On a switchgear camshaft, two levers must swing freely between a cam and a ratchet wheel. This sleeve is their bearing and sets the distance between cam and ratchet.

Datum: the cam's front face.

- The camshaft is 20 mm in diameter. A 6 mm key runs through the whole stack and reaches 12.5 mm from the axis.
- The ratchet's back lies at 15.5 mm.
- The levers are steel, with 30 mm bores. One is 3 mm thick and starts at 6.1 mm; the other is 6 mm thick and starts at 9.3 mm.
- The thicker lever loads the sleeve with up to 1,200 N while it swings 35 degrees by hand.
- On closing, the camshaft spins half a turn in a fraction of a second while the levers stand almost still.
- Grease for -40 °C; 10,000 cycles.
- 3,000 a year.

Steel levers rubbing on a steel shaft could seize when the camshaft spins, so the sleeve is tin bronze, CuSn12. Turned from bar, it needs only a broached keyway afterwards.

It has two steps. A 36 mm collar, 6 mm long, bears on the cam and gives the first lever a shoulder. The rest is a 29.94 mm journal, 9.5 mm long, on which both levers run with 0.06 mm of play. Lengthwise the levers have 0.1 to 0.2 mm at each face, so the ratchet can't pinch them.

The keyway, 6.05 mm wide, reaches 12.8 mm from the axis and leaves 1.8 mm of wall at its corners. The key makes the sleeve turn with the shaft, so the rubbing is on the greased journal and end faces.

Pressure under the thicker lever is 1,200 / (30 x 6) = 7 MPa, low for this bronze at hand speed.

CAD program (FreeCAD, mm):

```python
"""Carrier sleeve."""

import FreeCAD as App
import Part
from FreeCAD import Vector

PLAY = 0.06  # off a running shaft
CAMSHAFT_D = 20
KEY_WIDE = 6
KEYWAY_WIDE = KEY_WIDE + 0.05  # DIN 6885, D10
KEYWAY_TO = CAMSHAFT_D / 2 + 2.8  # from the axis
CAM_T = 10
CAM_W = 22
CARRIER_W = 41.3
HAND_W = 47.5
SLEEVE_D = 30
SHIM_D = 36
LOCK_T = 3
LOCK_W = CARRIER_W - LOCK_T - 0.2

start = CAM_W + CAM_T
shoulder = LOCK_W - 0.1 - start
end = HAND_W - start

# Stepped blank, chamfered at both ends
shim = Part.makeCylinder(SHIM_D / 2, shoulder)
sleeve = Part.makeCylinder((SLEEVE_D - PLAY) / 2, end - shoulder, Vector(0, 0, shoulder))
blank = shim.fuse(sleeve).removeSplitter()
rims = [e for e in blank.Edges if min(abs(e.CenterOfMass.z), abs(e.CenterOfMass.z - end)) < 1e-3]
blank = blank.makeChamfer(0.3, rims)

# Camshaft bore and keyway
bore = Part.makeCylinder(CAMSHAFT_D / 2, 20)
keyway = Part.makeBox(KEYWAY_TO, KEYWAY_WIDE, 20, Vector(0, -KEYWAY_WIDE / 2, 0))

result = blank.cut(bore.fuse(keyway)).removeSplitter()
Part.show(result)
```
